An operator terminal hangs on the front of a cabinet and swings aside by hand. Your part is the arm between the wall bracket and the terminal.

The arm turns on an upright pin, 11.95 mm in diameter, between the bracket's two jaws, which are 46.2 mm apart. A spring washer, 2.2 mm high when fitted, lies on top of the arm and gives friction. Behind the pin's axis the bracket leaves 22 mm free. The terminal is fixed by M6 screws, 135 and 203 mm out from the axis. A hand knob with an M8 stud, 12 mm long, goes in from below, 50 mm out.

The terminal weighs 3 kg, with its centre about 170 mm out, and people will lean on the end with 100 N. The arm swings through about 190°, so it shouldn't reach past 230 mm. It is wiped with alcohol. Thirty a year.

Thirty a year suits milling from solid, and 6061-T6 aluminium is light and cuts cleanly. The arm is tumbled to take off sharp edges, then powder coated with the pin hole and the M8 thread plugged. A coat of 0.06 to 0.1 mm would narrow the 12 mm hole to 11.88 mm or less, and the pin wouldn't go in.

The jaws and the washer leave 46.2 − 2.2 = 44 mm for its height. I use all of it, because a tall bearing on the pin resists tilting best. The arm is 30 mm wide with round ends. Its 15 mm radius turns freely in the 22 mm behind the axis, and it reaches 215 mm.

Toward the tip the underside slopes up from 150 mm out and leaves a tab 10 mm thick, so the outer terminal screw can be short. An 8 mm radius eases the inner corner. Leaning with 100 N on the tip puts about 5 MPa on the tab's root. At the pin hole, terminal and leaning together make about 27 N·m, or 4 to 5 MPa.

The terminal's holes are 6.6 mm. The knob gets a blind M8 thread, 16 mm deep, so its stud can't bottom.

The part in FreeCAD (millimetres):

```python
"""Terminal arm."""

import FreeCAD as App
import Part
from FreeCAD import Vector

CLEAR = {3: 3.4, 4: 4.5, 5: 5.5, 6: 6.6, 8: 9, 10: 11}
PITCH = {3: 0.5, 4: 0.7, 5: 0.8, 6: 1, 8: 1.25, 10: 1.5, 12: 1.75}
TAP_DRILL = {3: 2.5, 4: 3.3, 5: 4.2, 6: 5, 8: 6.8, 10: 8.5, 12: 10.2}


def size(span):
    return span[1] - span[0]


PIVOT_D = 12
TERMINAL_ARM = (1213, 1257)
TERMINAL_REACH = 215
TERMINAL_WIDTH = 30
TERMINAL_KNOB_X = 50
TERMINAL_SLANT = [(TERMINAL_REACH - 65, 0), (TERMINAL_REACH - 25, size(TERMINAL_ARM) - 10)]
TERMINAL_HOLES = [Vector(TERMINAL_REACH - 12, 0, 0), Vector(TERMINAL_REACH - 80, 0, 0)]
TERMINAL_FILLET = 8
KNOB_DEPTH = 16


def drill(diameter, places, depth):
    return [Part.makeCylinder(diameter / 2, depth, place) for place in places]


def tap(thread, places, depth):
    """A blind thread; its core hole goes three pitches deeper."""
    return drill(thread, places, depth) + drill(TAP_DRILL[thread], places, depth + 3 * PITCH[thread])


def oval(radius, distance, height):
    """Two equal radii, one at the origin and one on +x, joined by their tangents."""
    a, b = Vector(0, radius, 0), Vector(distance, radius, 0)
    c, d = Vector(distance, -radius, 0), Vector(0, -radius, 0)
    edges = [
        Part.LineSegment(a, b).toShape(),
        Part.Arc(b, Vector(distance + radius, 0, 0), c).toShape(),
        Part.LineSegment(c, d).toShape(),
        Part.Arc(d, Vector(-radius, 0, 0), a).toShape(),
    ]
    return Part.Face(Part.Wire(edges)).extrude(Vector(0, 0, height))


height = size(TERMINAL_ARM)
arm = oval(TERMINAL_WIDTH / 2, TERMINAL_REACH - TERMINAL_WIDTH / 2, height)

# The space under the tip, running out past the end of the arm
(foot_x, foot_z), (bend_x, bend_z) = TERMINAL_SLANT
past_end = TERMINAL_REACH + 10
outline = [(foot_x, foot_z), (bend_x, bend_z), (past_end, bend_z), (past_end, foot_z), (foot_x, foot_z)]
profile = Part.makePolygon([Vector(x, -TERMINAL_WIDTH, z) for x, z in outline])
under = Part.Face(profile).extrude(Vector(0, 2 * TERMINAL_WIDTH, 0))
bend = [e for e in under.Edges if e.CenterOfMass.distanceToPoint(Vector(bend_x, 0, bend_z)) < 0.001]
under = under.makeFillet(TERMINAL_FILLET, bend)
arm = arm.cut(under)

holes = drill(PIVOT_D, [Vector(0, 0, 0)], height)
holes += tap(8, [Vector(TERMINAL_KNOB_X, 0, 0)], KNOB_DEPTH)
holes += drill(CLEAR[6], TERMINAL_HOLES, height)
for hole in holes:
    arm = arm.cut(hole)

result = arm.removeSplitter()
Part.show(result)
```
